One plate down each side of a small loader chassis carries two wheel motors and ties the floor to the cross ribs; 600 are needed a year. Measured from the midpoint between the axles, at axle height, the motors sit at ±328.5 mm, each with an 82.5 mm spigot, four M12 bolts on a 120 mm square and a flange 147 x 144 mm, and 109 mm below each axle a parking lock passes through on an M30 neck; the 6 mm floor has its underside 79 mm down, and 10 mm ribs, 56 mm high with 20 mm tabs at their lower edge, meet the plate at ±268.5 and ±388.5 mm. Nothing may hang lower than 140 mm, the tyre runs 35 mm outboard of the motor's face, and in the worst skid it pushes 6.7 kN up and 5.3 kN sideways, 90 mm outboard of that face and 275 mm down.

The plate has to hold two axles in line and take a wheel's moment. I cut it by laser from 20 mm S355, with the motor seats small; once the frame is welded they are milled to 82.65 mm and the bolt holes drilled and tapped.

A 56 mm rail lies under the floor, and an ear the size of the motor's flange rises at each axle. The weakest section is at the lower bolts, where 123 mm of width is left: 6.7 kN x 80 mm + 5.3 kN x 215 mm = 1.68 kN m on 8,200 mm³ gives about 205 MPa, under the 345 MPa yield of S355 at 20 mm. The thickness also gives the M12 bolts 20 mm of thread and leaves 15 mm to the tyre.

The ears' roots have a 10 mm radius. Open notches of 10.6 mm locate the ribs' tabs. Two 16 mm holes pin the plate down for welding and boring. The lock's hole leaves 10.75 mm of rail below it.

CAD program (build123d, mm):

```python
"""Side plate. A rail under the floor with an ear for each motor."""

import math
from build123d import *

WHEELBASE, TYRE_D, GROUND_CLEARANCE = 657, 550, 140
AXLE_Y, AXLE_Z = WHEELBASE / 2, TYRE_D / 2
FLOOR_T = 6
FLOOR_DROP = 73
SIDE_T, FRAME_T, FRAME_PLAY = 20, 10, 0.3  # side plates; ribs; play a side at tabs and notches
RAIL_TOP, RAIL_BOTTOM = -FLOOR_DROP - FLOOR_T, GROUND_CLEARANCE - AXLE_Z  # from the axles
RAIL_H, RAIL_L, RAIL_CUT = RAIL_TOP - RAIL_BOTTOM, 850, 20
EAR_ROOT = SIDE_T / 2  # radius where a motor's ear rises from the rail
RIB_OFFSET, TAB_H = 60, 20  # a rib each side of an axle
FIXTURE_HOLE, FIXTURE_Y = 16, 200  # the side plates are pinned down by these and the brakes' holes for welding and boring
M12 = (12, 1.75, 10.2)
FLANGE_W = 147
FLANGE_H = 144
FLANGE_CORNER = 12
BOLT_SQUARE = 120
PILOT_SEAT = 82.65
BRAKE_R = 109
CYLINDER_HOLE = 30.5


def corners(sketch, *points):
    return [v for v in sketch.vertices() if any(math.dist((v.X, v.Y), p) < 1e-3 for p in points)]


SIGNS = (-1, 1)
RIBS_Y = [end * AXLE_Y + side * RIB_OFFSET for end in SIGNS for side in SIGNS]
RAIL_MIDDLE = (RAIL_TOP + RAIL_BOTTOM) / 2
BOLTS = [(x * BOLT_SQUARE / 2, y * BOLT_SQUARE / 2) for x in SIGNS for y in SIGNS]
seat = PILOT_SEAT
drilled = True

with BuildPart() as plate:
    with BuildSketch() as outline:
        with Locations((0, RAIL_MIDDLE)):
            Rectangle(RAIL_L, RAIL_H)
        chamfer(outline.vertices().group_by(Axis.Y)[0], RAIL_CUT)
        with Locations((-AXLE_Y, RAIL_TOP), (AXLE_Y, RAIL_TOP)):
            Rectangle(FLANGE_W, FLANGE_H / 2 - RAIL_TOP, align=(Align.CENTER, Align.MIN))
        fillet(outline.vertices().group_by(Axis.Y)[-1], FLANGE_CORNER)
        fillet(corners(outline, *[(end * AXLE_Y + side * FLANGE_W / 2, RAIL_TOP) for end in SIGNS for side in SIGNS]), EAR_ROOT)
        with Locations((-AXLE_Y, 0), (AXLE_Y, 0)):
            Circle(seat / 2, mode=Mode.SUBTRACT)
            if drilled:
                with Locations(*BOLTS):
                    Circle(M12[0] / 2, mode=Mode.SUBTRACT)
            with Locations((0, -BRAKE_R)):
                Circle(CYLINDER_HOLE / 2, mode=Mode.SUBTRACT)
        with Locations(*[(y, RAIL_BOTTOM) for y in RIBS_Y]):
            Rectangle(FRAME_T + 2 * FRAME_PLAY, 2 * (TAB_H + FRAME_PLAY), mode=Mode.SUBTRACT)
        with Locations(*[(end * FIXTURE_Y, RAIL_MIDDLE) for end in SIGNS]):
            Circle(FIXTURE_HOLE / 2, mode=Mode.SUBTRACT)
    extrude(amount=SIDE_T)

result = plate.part
```
